Each rotor pod of a quadcopter needs a plate that holds its motor. 12,000 a year. Datum: rotor axis, x outward along the arm, mm.
- Motor on top: base 46 across, four M3 threads 4.5 deep on a 25 circle, at 45° to x. It draws air through four slots, 6 wide, at radius 17 on the axes, each with the centres of its round ends 26° to either side.
- Pod: grips the plate at 36/0, -37/12 and -37/-12 with 2.9 mm screws.
- Speed controller below: sheds its heat into the plate through a soft pad, 11 along x by 44, centred on the axis.
- Three phase plugs, 5 across, lie side by side on top from x -50 to -32 and must be tied down at x -44.
- Loads: 27 N of thrust, 0.65 N m of torque, and the rotor's tilting moment when the aircraft turns.

The plate is also a heat sink, so it is aluminium: 2 mm of 5052, laser cut flat with every hole in the same pass. A 6 mm screw then still has 4 mm in the motor's thread.

The middle is a disc 50 mm across, a little larger than the motor's base. From it, tapering arms run to the three pod screws, and a tongue 15 mm wide reaches to x -46.5. That is exactly three plugs wide and just long enough for the tie.

The vents are where I depart from the motor. Slots of ±26° would leave spokes of only 5 mm between them, and the tilting moment has to cross those spokes. I cut mine to ±10°, which leaves 13.5 mm. The price is air. The thermal pad also covers most of the two side vents, so the motor breathes mainly through the other two, and its temperature at full load needs a test.

CAD program (FreeCAD, mm):

```python
"""Motor plate."""

import math

import FreeCAD as App
import Part
from FreeCAD import Vector

M3_CLEAR = 3.4
POD_BOSSES = [Vector(36, 0, 0), Vector(-37, 12, 0), Vector(-37, -12, 0)]
MOUNT_T, MOUNT_R = 2, 25  # motor plate
MOUNT_VENT_SPAN = 10  # its vents are shorter than the motor's: the spokes between them carry the rotor's tilting moment
MOTOR_PCD = 25
VENT_R, VENT_W = 17, 6  # kidney slots: radius, width
BULLET_D = 5
TIE_X = -44
TIE_W = 2.5


def polar(radius, angle, start=Vector(0, 0, 0)):
    return start + Vector(radius * math.cos(math.radians(angle)), radius * math.sin(math.radians(angle)), 0)


def heading(a, b):
    return math.degrees(math.atan2(b.y - a.y, b.x - a.x))


def lever_outline(length, big, small):
    """Two circles on the x axis with their tangents."""
    lean = math.degrees(math.acos((big - small) / length))
    end = Vector(length, 0, 0)
    a, b, c, d = polar(big, -lean), polar(small, -lean, end), polar(small, lean, end), polar(big, lean)
    return Part.Face(Part.Wire([
        Part.LineSegment(a, b).toShape(),
        Part.Arc(b, Vector(length + small, 0, 0), c).toShape(),
        Part.LineSegment(c, d).toShape(),
        Part.Arc(d, Vector(-big, 0, 0), a).toShape(),
    ]))


def motor_vents(span):
    inner, outer = VENT_R - VENT_W / 2, VENT_R + VENT_W / 2
    vents = []
    for k in range(4):
        mid = 90 * k
        low, high = mid - span, mid + span
        vents.append(Part.Face(Part.Wire([
            Part.Arc(polar(outer, low), polar(outer, mid), polar(outer, high)).toShape(),
            Part.Arc(polar(outer, high), polar(VENT_W / 2, high + 90, polar(VENT_R, high)), polar(inner, high)).toShape(),
            Part.Arc(polar(inner, high), polar(inner, mid), polar(inner, low)).toShape(),
            Part.Arc(polar(inner, low), polar(VENT_W / 2, low - 90, polar(VENT_R, low)), polar(outer, low)).toShape(),
        ])))
    return vents


MOTOR_SCREWS = [polar(MOTOR_PCD / 2, 45 + 90 * k) for k in range(4)]

up = Vector(0, 0, MOUNT_T)

levers = []
for at in POD_BOSSES:
    lever = lever_outline(at.Length, MOUNT_R, 4).extrude(up)
    levers.append(lever.rotated(Vector(0, 0, 0), Vector(0, 0, 1), heading(Vector(0, 0, 0), at)))

tie = Part.makeBox(TIE_W - TIE_X, 3 * BULLET_D, MOUNT_T, Vector(TIE_X - TIE_W, -3 * BULLET_D / 2, 0))
tie = tie.makeFillet(1, [e for e in tie.Edges if abs(e.CenterOfMass.z - MOUNT_T / 2) < 1e-6])

plate = levers[0].multiFuse(levers[1:] + [tie]).removeSplitter()

holes = [vent.extrude(up) for vent in motor_vents(MOUNT_VENT_SPAN)]
holes.append(Part.makeCylinder(3, MOUNT_T))
holes += [Part.makeCylinder(M3_CLEAR / 2, MOUNT_T, at) for at in POD_BOSSES + MOTOR_SCREWS]

result = plate.cut(holes).removeSplitter()
Part.show(result)
```
